A classroom robot car needs an upright front that holds its ultrasonic sensor and looks like a face to ten-year-olds. Measure from the middle of the line where it stands on the deck.

- Deck: 3 mm acrylic sheet, gauged before it is cut, with two slots 0.15 mm wider than the sheet is thick (3.15 mm at 3 mm), straight for 12 mm, centred 15.5 mm to each side. Between them is a 4.3 mm hole, open from below.
- Sensor: two round cans, 16 mm in diameter and 26 mm apart, centred 25.2 mm up and facing forward. Its 45 x 20 mm board stays behind this part.
- Load: 30 N straight back, 42.7 mm up.
- Four M3 fixing places for pupils' add-ons.
- It must come off with a screwdriver.
- Dry rooms; 2,000 a year.

The sensor's cans make the eyes, so for its looks the plate only needs two 16.3 mm holes and an outline with ears. That is a flat part: 3 mm acrylic, laser cut from the same sheet as its deck, because cast sheet varies by more than the slots' 0.15 mm of play. Hot-melt glue holds the cans in their holes and peels off for a change.

Two tabs, 12 mm wide and as long as the deck is thick, fit the straight part of the slots. The push gives 30 x 42.7 = 1,281 N mm at their roots; over 2 x 12 x 3²/6 = 36 mm³ that is 36 MPa, half of what breaks acrylic.

An M4 screw from below pulls the plate down. It runs in a slot 4.3 mm wide and 11 mm high, into a square nut held in a 7.4 x 3 mm pocket, so the acrylic needs no thread. The pocket's corners are nearly sharp and will crack first if the screw is overtightened.

The foot is 46 mm wide and meets the 81 x 35 mm panel in 4 mm radii. Lobes at the panel's corners carry the four 3.2 mm holes, on 75 x 30 mm.

CAD program (CadQuery, mm):

```python
"""Face plate, drawn lying on its back: X points to the car's left, Y up from the deck, Z forward from the plate's rear."""

import math
import cadquery as cq

SIDES = (-1, 1)  # right, left
M3_HOLE = 3.2
M4_HOLE = 4.3
SHEET = 3  # cast acrylic of deck and face
FACE_W, FACE_H = 81, 35
EYE_UP, EYE_PITCH, EYE_HOLE = 25.2, 26, 16.3
LOBE_PITCH, LOBE_D = (75, 30), 11
EAR_W, EAR_PITCH, EAR_TOP = 11, 22, 53
FOOT_W, FOOT_R = 46, 4
TAB_W, TAB_PITCH = 12, 31  # they leave the deck a wide web on each side of the face's screw
T_SLOT_W, T_SLOT_H, T_SLOT_R = M4_HOLE, 11, 1
POCKET_W, POCKET_H, POCKET_UP, POCKET_R = 7.4, 3, 6, 0.2

standing = (True, False, False)
eye_level = cq.Workplane("XY", origin=(0, EYE_UP, 0))

face = eye_level.rect(FACE_W, FACE_H).extrude(SHEET)
foot = cq.Workplane("XY").box(FOOT_W, EYE_UP, SHEET, centered=standing)
lobes = eye_level.rarray(*LOBE_PITCH, 2, 2).circle(LOBE_D / 2).extrude(SHEET)
ears = (
    cq.Workplane("XY")
    .pushPoints([(s * EAR_PITCH / 2, EAR_TOP - EAR_W) for s in SIDES])
    .slot2D(2 * EAR_W, EAR_W, 90)
    .extrude(SHEET)
)
tabs = (
    cq.Workplane("XY")
    .pushPoints([(s * TAB_PITCH / 2, -SHEET / 2) for s in SIDES])
    .rect(TAB_W, SHEET)
    .extrude(SHEET)
)

screw_holes = eye_level.rarray(*LOBE_PITCH, 2, 2).circle(M3_HOLE / 2).extrude(SHEET)
eyes = (  # for the cans of an HC-SR04
    eye_level.pushPoints([(s * EYE_PITCH / 2, 0) for s in SIDES])
    .circle(EYE_HOLE / 2)
    .extrude(SHEET)
)
t_slot = (
    cq.Workplane("XY")
    .rect(T_SLOT_W, 2 * T_SLOT_H)
    .extrude(SHEET)
    .edges("|Z")
    .fillet(T_SLOT_R)
)
pocket = (  # for a square nut DIN 562 M4
    cq.Workplane("XY", origin=(0, POCKET_UP, 0))
    .box(POCKET_W, POCKET_H, SHEET, centered=standing)
    .edges("|Z")
    .fillet(POCKET_R)
)

plate = (
    face.union(foot)
    .edges("|Z")
    .filter(lambda e: math.isclose(abs(e.Center().x), FOOT_W / 2, abs_tol=1e-5) and e.Center().y > 1)
    .fillet(FOOT_R)
    .union(lobes)
    .union(ears)
    .union(tabs)
    .cut(screw_holes)
    .cut(eyes)
    .cut(t_slot)
    .cut(pocket)
)

result = plate
```
